Design a nozzle that atomises release agent onto a die and, with the liquid shut off, blows it dry. Each spray bar carries twelve, so 3,600 a year.

Depths are from its seat on the bar. An O-ring, 21 × 1.5, lies in a 24 mm recess in the seat. Inside it is a liquid chamber, 20 mm across and 3 mm deep, at 4 bar. From the chamber's floor an M10 thread leads on into the air gallery, which begins 9 mm deep. An equal nozzle comes from the other side, so stay less than 15 mm deep. The seat lies in a recess 33 mm wide.

Air reaches the nozzle at about 3.7 bar. It may use up to 90 Nl/min, and must carry at least 0.13 l/min of liquid. Air and liquid may meet only inside the nozzle. It must unscrew for cleaning.

Air enters at the foot and liquid from the side, so I let them meet in the middle. Air chokes in a 1.5 mm orifice and expands into a 2 mm mixing bore. Liquid joins there through a 0.5 mm jet at 40°. With about 3 bar across it, the jet passes 0.196 mm² × 24.5 m/s × 0.65 = 3.1 ml/s, or 0.19 l/min.

The M10 thread ends 11.5 mm deep, inside the air gallery and short of the opposite nozzle. It also separates air from liquid, but only with sealant, since a bare parallel thread leaks. The sealant must be a soft one, so that the nozzle still unscrews, and is renewed after each cleaning. Above it an 8.2 mm neck stands in the liquid chamber.

A drill of 0.5 mm would wander on a slanted start. The neck therefore flares square to the jet, and a 0.8 mm lead hole takes the first 2.5 mm.

The hexagon is 25.4 mm across flats, because it must cover the 24 mm O-ring recess. Free-cutting brass suits turning and fine drilling at 3,600 a year, and resists the water-based agent.

CAD program (build123d, mm):

```python
"""Nozzle."""

import math
from typing import NamedTuple
from build123d import *

X, Y, Z = Vector(1, 0, 0), Vector(0, 1, 0), Vector(0, 0, 1)
LEAD_IN = 0.5
G_QUARTER = 13.16  # pipe thread G1/4
PITCH = {3: 0.5, 4: 0.7, 5: 0.8, 6: 1, 8: 1.25, 10: 1.5, 12: 1.75, G_QUARTER: 1.337, 14: 1.5, 16: 2}
TAP_DRILL = {3: 2.5, 4: 3.3, 5: 4.2, 6: 5, 8: 6.8, 10: 8.5, 12: 10.2, G_QUARTER: 11.8, 14: 12.5, 16: 14}
DRILL_POINT = math.tan(math.radians(20))
NOZZLE_AF = 25.4


def across(axis):
    """The two directions that lie square to a main axis."""
    return (Y, Z) if abs(axis.X) > 0.5 else (X, Z) if abs(axis.Y) > 0.5 else (X, Y)


def facing(point, axis):
    return Plane(Vector(point), x_dir=across(axis)[0], z_dir=axis)


def along(point, axis):
    return facing(point, axis).location


def spots(centre, axis, pairs):
    u, v = across(axis)
    return [Vector(centre) + u * a + v * b for a, b in pairs]


def corners(centre, axis, w, h):
    return spots(centre, axis, [(a * w / 2, b * h / 2) for a, b in ((1, 1), (-1, 1), (-1, -1), (1, -1))])


def prism(plane, points, amount):
    """A polygon of (u, v) or (u, v, corner radius), drawn out along the plane's normal."""
    with BuildPart() as body:
        extrude(profile(plane, points), amount, dir=plane.z_dir)
    return body.part


def profile(plane, points):
    with BuildSketch(plane) as sketch:
        Polygon(*[p[:2] for p in points], align=None)
        for u, v, r in (p for p in points if len(p) == 3):
            fillet(sketch.vertices().sort_by_distance((u, v, 0))[0], r)
    return sketch.sketch


def revolved(points, place=Location()):
    """A body of revolution about z from (r, z) or (r, z, corner radius)."""
    with BuildPart() as body:
        revolve(profile(Plane.XZ, points), Axis.Z)
    return place * body.part


class Cut(NamedTuple):
    """A machined feature. "at" lies on its mouth, or on the finished face of a "face" or "flat"; "out" points to the tool."""
    what: str
    kind: str  # face, flat, bore, pocket, drill, tap, ream
    at: list
    out: Vector
    size: object  # a diameter, or width, height and corner radius
    depth: float
    cored: float = 0  # diameter that is free before the cut
    island: float = 0  # diameter that is left standing
    fit: bool = False
    through: bool = False
    over: float = 0  # stock above the mouth
    flat: bool = False  # drilled with a flat bottom
    fine: float = 0  # the pitch of a thread that isn't coarse


def pitch_of(cut):
    return cut.fine or PITCH[cut.size]


def drill_size(cut):
    return round({"tap": cut.size - cut.fine if cut.fine else TAP_DRILL.get(cut.size), "ream": round(cut.size) - (0.2 if cut.size < 13 else 0.5)}.get(cut.kind, cut.size), 2)


def pilot_depth(cut):
    return cut.depth + (0 if cut.through else 3 * pitch_of(cut) if cut.kind == "tap" else 1 if cut.kind == "ream" else 0)


def machine(cuts):
    """Takes the features out of the part that is being built."""
    for cut in cuts.values():
        low, high = (0, cut.depth) if cut.kind in ("face", "flat") else (-cut.depth, cut.over)
        if cut.kind in ("flat", "pocket"):
            w, h, r = cut.size
            tool = prism(Plane.XY.offset(low), [(p.X, p.Y, r)[:3 if r else 2] for p in corners((0, 0, 0), Z, w, h)], high - low)
        else:
            r, inner = cut.size / 2, cut.island / 2
            wall = [(r, -LEAD_IN), (r + LEAD_IN + high, high)] if cut.fit else [(r, high)]
            floor = [(inner, low), (r, low)]
            if cut.kind in ("drill", "tap", "ream") and not (cut.through or cut.flat):
                tip, end = drill_size(cut) / 2, -pilot_depth(cut)
                floor = [(0, end - tip * DRILL_POINT), (tip, end)] + [(tip, low), (r, low)] * (cut.kind != "drill")
            tool = revolved(floor + wall + [(inner, high)])
        add([along(point, cut.out) * tool for point in cut.at], mode=Mode.SUBTRACT)


NOZZLE_THREAD, NOZZLE_RELIEF, NOZZLE_NECK_D, NOZZLE_HEX, NOZZLE_TIP = 11.5, 3, 8.2, 7, 13
INLET, ORIFICE, MIXING_BORE, JET, INLET_END, MIXING_START = 5, 1.5, 2, 0.5, -4, 0
JET_ANGLE, JET_LEAD, FLARE_H = 40, (0.8, 2.5), 1.5  # the neck flares square to the jet, whose lead hole starts there
FLARE_R = NOZZLE_NECK_D / 2 + FLARE_H * math.tan(math.radians(JET_ANGLE))
NOZZLE_PROFILE = [(0, -NOZZLE_THREAD), (4.2, -NOZZLE_THREAD), (5, 0.8 - NOZZLE_THREAD), (5, -NOZZLE_RELIEF), (NOZZLE_NECK_D / 2, -NOZZLE_RELIEF), (NOZZLE_NECK_D / 2, -FLARE_H), (FLARE_R, 0), (15, 0),
                  (15, NOZZLE_HEX), (7.5, NOZZLE_HEX), (6, NOZZLE_TIP), (0, NOZZLE_TIP)]
JET_MOUTH, JET_WAY = Vector(0, (NOZZLE_NECK_D / 2 + FLARE_R) / 2, -FLARE_H / 2), Y.rotate(Axis.X, -JET_ANGLE)
NOZZLE_CUTS = {
    "lead": Cut("lead hole of the jet", "drill", [JET_MOUTH], JET_WAY, *JET_LEAD, over=0.1),
    "jet": Cut("liquid jet", "drill", [JET_MOUTH - JET_WAY * JET_LEAD[1]], JET_WAY, JET, 2.8, through=True),
}

with BuildPart() as nozzle:
    add(revolved(NOZZLE_PROFILE))
    with BuildSketch(Plane.XY.offset(-NOZZLE_THREAD)):
        RegularPolygon(NOZZLE_AF / 2, 6, major_radius=False, rotation=30)
    extrude(amount=NOZZLE_THREAD + NOZZLE_TIP, mode=Mode.INTERSECT)
    inlet, orifice, mixing = INLET / 2, ORIFICE / 2, MIXING_BORE / 2
    add(revolved([(0, -NOZZLE_THREAD), (inlet, -NOZZLE_THREAD), (inlet, INLET_END), (orifice, INLET_END + (inlet - orifice) * DRILL_POINT), (orifice, MIXING_START - (mixing - orifice) * DRILL_POINT),
                  (mixing, MIXING_START), (mixing, NOZZLE_TIP - 3), (4, NOZZLE_TIP), (0, NOZZLE_TIP)]), mode=Mode.SUBTRACT)
    machine(NOZZLE_CUTS)

result = nozzle.part
```
